Two tiny camera heads look through one flat pane in the nose of an underwater robot. This part holds and aims them. Two are needed a year.

Datum: the pane's inner face and the axis of the cup behind it.
- Cup: 13 mm bore, 10.5 mm deep.
- Heads: 4 mm diameter, 3 mm long, each with a 0.8 mm lead from its back.
- The centre of each head's face lies 3.4 mm to its side of the axis, 1.9 mm below it and 1.2 mm behind the pane.
- Each head looks 27° outward and 20° down, with a field of 60 × 46° that must stay clear.
- A round circuit board closes the cup's open end. Its connector, 7.5 × 2.5 mm, stands 1 mm into the cup, and both leads plug in there.
- The heads are glued into the part, and the part into the cup.
- Dry air; no load beyond handling.

Two compound angles inside a 13 mm cup would be awkward to machine, and a resin printer makes them directly. The piece is printed standing on its back.

The body is 12.8 mm across, 0.1 mm clear all round. Each head has a 4.2 mm pocket square to its own line of sight, 2.5 mm deep, so the head stands 0.5 mm proud. In front of each pocket the body is cut away on a plane square to the same line, which keeps the field clear. What is left between the two planes is a prow. It touches the pane and so sets the heads' distance from it.

Behind, a 10 mm room leaves a 1.4 mm wall and takes the connector and the coiled leads. A 2.5 mm hole from each pocket lets a lead through.

CAD program (CadQuery, mm):

```python
"""Camera holder. Aims the two camera heads. Its prow stops on the pane; the cup is turned with it until the heads lie level, and then locked.

The cup's axis is z, which points out through the pane, and y is up. The pane's inner face lies at z = 27.5, not at the origin.
"""

import cadquery as cq

WINDOW_FROM = 17
WINDOW_HOLLOW = 13
WINDOW_HOLLOW_TO = 27.5
LENS_D = 4
LENS_LONG = 3
LENS_AT = (3.4, -1.9, 26.3)
LENS_OUT, LENS_DOWN = 27, 20  # in water the two see 80 degrees across, and from 5 up to 30 down
HOLDER_D, HOLDER_FROM, HOLDER_ROOM, HOLDER_ROOM_TO, LENS_PROUD, LEAD_HOLE = WINDOW_HOLLOW - 0.2, WINDOW_FROM + 0.2, 10, 21.5, 0.5, 2.5

LENSES = [
    cq.Location((side * LENS_AT[0], *LENS_AT[1:]))
    * cq.Location((0, 0, 0), (1, 0, 0), LENS_DOWN)
    * cq.Location((0, 0, 0), (0, 1, 0), side * LENS_OUT)
    for side in (1, -1)
]

holder = (
    cq.Workplane("XY", origin=(0, 0, HOLDER_FROM))
    .circle(HOLDER_D / 2)
    .extrude(WINDOW_HOLLOW_TO - HOLDER_FROM)
    .faces("<Z")
    .workplane(origin=(0, 0, HOLDER_FROM))
    .hole(HOLDER_ROOM, HOLDER_ROOM_TO - HOLDER_FROM)
)

for lens in LENSES:
    seat = cq.Plane(lens * cq.Location((0, 0, -LENS_PROUD)))
    lead = (lens * cq.Location((0, 0, 1 - LENS_LONG))).toTuple()[0]
    holder = (
        holder
        .cut(cq.Workplane(seat).circle(HOLDER_D).extrude(HOLDER_D))
        .cut(cq.Workplane(seat).circle(LENS_D / 2 + 0.1).extrude(LENS_PROUD - LENS_LONG))
        .cut(cq.Workplane("XY", origin=lead).circle(LEAD_HOLE / 2).extrude(HOLDER_ROOM_TO - WINDOW_HOLLOW_TO))
    )

result = holder
```
